Design the side member of an exoskeleton's forearm. Two of them, one each side of the arm, link the elbow pivot to a ring at the wrist. Forty a year.

Sizes are outward from the arm's centreline and down from the elbow axis.
- Elbow: the member's inner face sits on a 24 mm spacer, 72 mm out. A 6 mm screw passes on the axis, and a 4 mm pin 8 mm below it keys the spacer.
- The upper arm's rail turns inside it, with its outer face 62 mm out.
- Two arm bands and the wrist ring touch the inner face on one line that tapers inward by 4.6°: 64.4 mm out at 70 down, 58.4 at 145 and 47.5 at 280.
- Each band takes two 4 mm rivets, 13 mm apart; the ring takes two M3 screws, 6.6 mm apart.
- Worst load: 85 N sideways at the wrist, shared by the pair.
- It lies beside a sleeve and must not snag.

Sideways load bends the member across its thin direction. At the upper band each one takes 85 × 210 / 2 = 8900 N mm. A 20 × 3 mm strip with a 4.2 mm rivet hole would have a section modulus of 24 mm³, so the stress would be about 380 MPa. At the elbow the lever is longer: at the pin's hole, which would also leave 24 mm³, each one takes 85 × 272 / 2 = 11600 N mm, or about 480 MPa. The screw's hole on the axis would leave only 20.4 mm³ and takes up to 85 × 280 / 2 = 11900 N mm, or 580 MPa. Even 7075-T6 yields at 470 to 500 MPa, so a 3 mm strip would have no margin at the pin and could yield at the screw. The strip is therefore 4 mm thick. The extra millimetre lies outward, so the inner face keeps its place. The section modulus rises to 42 mm³ at a rivet's hole, 42.7 mm³ at the pin's and 36.3 mm³ at the screw's, which brings the stress down to about 210, 270 and 330 MPa. That still calls for 7075-T6; 5052 would yield.

The thicker strip asks this of the forearm's designer: rivets with 6 mm of grip at the upper band and 8 mm at the lower, 1 mm more than for a 3 mm strip, and M3 screws 11 mm long at the ring. These are cut from 12 mm ones, since the full 12 mm would rub on the cuff that turns inside the ring. The 6 mm screw can stay 20 mm long, with 7 mm of thread still in its nut, and the pin 10 mm, with 6 mm still in the spacer. Fatigue at the screw's and the pin's holes and at these rivets remains the weak point, and they should be inspected.

The strip is laser-cut, bent on a brake and tumbled. It runs straight past the elbow spacer, then steps inward between 28 and 50 mm below the axis and follows the 4.6° taper to the wrist. Both bends have a 20 mm inside radius, five times the thickness, because this alloy cracks in tight bends.

The pin's hole is drilled and reamed in a jig after bending, for a tight fit: the pin must hold the spacer without play. The upper end is rounded to almost half the width, so that it does not catch on clothing.

CAD program (FreeCAD, mm):

```python
"""Forearm rail."""

import math

import FreeCAD as App
import Part
from FreeCAD import Vector

RIVET_4 = 4.2
CLEAR_M3 = 3.4
CLEAR_M6 = 6.4
RAIL_W = 20
RAIL_T = 4  # at 3 it could yield at the elbow screw's hole
BAND_RIVET = 6.5
FORE_HALF, CRANK, CRANK_R, TAPER = 72, ((72, -28), (66, -50)), 20, 4.6
REAR_Z, ANCHOR_Z, WRIST_Z, RAIL_TIP = -70, -145, -280, 9
KEY_R = 8
KEY_PIN = (4, 10)
WRIST_SCREW = 3.3


def tan(degrees):
    return math.tan(math.radians(degrees))


TO_X = App.Rotation(Vector(0, 1, 0), 90)


def rail_x(z):
    """Inner face of a forearm rail, on its taper."""
    return CRANK[1][0] + (z - CRANK[1][1]) * tan(TAPER)


def on_rail(z, along=0):
    """Outer face of a forearm rail at the level z of its inner face: z out of the rail, x down it."""
    face = App.Placement(Vector(rail_x(z), 0, z), App.Rotation(Vector(0, 1, 0), 90 + TAPER))
    return face * App.Placement(Vector(along, 0, RAIL_T), App.Rotation())


def drilled(solid, places, diameter, depth=12):
    """Holes along z of each place, through whatever lies within depth / 2 of it."""
    hole = Part.makeCylinder(diameter / 2, depth, Vector(0, 0, -depth / 2))
    for place in places:
        solid = solid.cut(hole.transformed(place.toMatrix()))
    return solid


def fore_rivets(z):
    return [on_rail(z, d) for d in (-BAND_RIVET, BAND_RIVET)]


def wrist_screws():
    return [on_rail(WRIST_Z + d) for d in (WRIST_SCREW, -WRIST_SCREW)]


def outward(a, b):
    """Normal of the rail's outer face along the stretch from a down to b."""
    d = (b - a).normalize()
    return Vector(-d.z, 0, d.x)


def edges_at(solid, points):
    """Edges across the rail whose middles are at the points."""
    return [e for e in solid.Edges if any(e.CenterOfMass.distanceToPoint(p) < 0.01 for p in points)]


tip = WRIST_Z - RAIL_TIP
inner = [Vector(x, 0, z) for x, z in ((FORE_HALF, RAIL_W / 2), *CRANK, (rail_x(tip), tip))]
normals = [outward(a, b) for a, b in zip(inner, inner[1:])]
outer = [
    p + (m + n) * (RAIL_T / (1 + m.dot(n)))
    for p, m, n in zip(inner, normals[:1] + normals, normals + normals[-1:])
]
profile = Part.Face(Part.makePolygon(inner + outer[::-1] + inner[:1]))
profile.translate(Vector(0, -RAIL_W / 2, 0))
rail = profile.extrude(Vector(0, RAIL_W, 0))

# the two bends, each with its inside and outside concentric
rail = rail.makeFillet(CRANK_R, edges_at(rail, (inner[1], outer[2])))
rail = rail.makeFillet(CRANK_R + RAIL_T, edges_at(rail, (outer[1], inner[2])))

# the corners of the two ends
top = [e for e in rail.Edges if abs(e.Length - RAIL_T) < 0.01 and e.CenterOfMass.z > 0]
rail = rail.makeFillet(RAIL_W / 2 - 0.5, top)
bottom = [e for e in rail.Edges if abs(e.Length - RAIL_T) < 0.01 and e.CenterOfMass.z < WRIST_Z]
rail = rail.makeFillet(3, bottom)

solid = drilled(rail, fore_rivets(REAR_Z) + fore_rivets(ANCHOR_Z), RIVET_4)
solid = drilled(solid, wrist_screws(), CLEAR_M3)
solid = drilled(solid, [App.Placement(Vector(FORE_HALF, 0, 0), TO_X)], CLEAR_M6)

result = drilled(solid, [App.Placement(Vector(FORE_HALF, 0, -KEY_R), TO_X)], KEY_PIN[0])
Part.show(result)
```
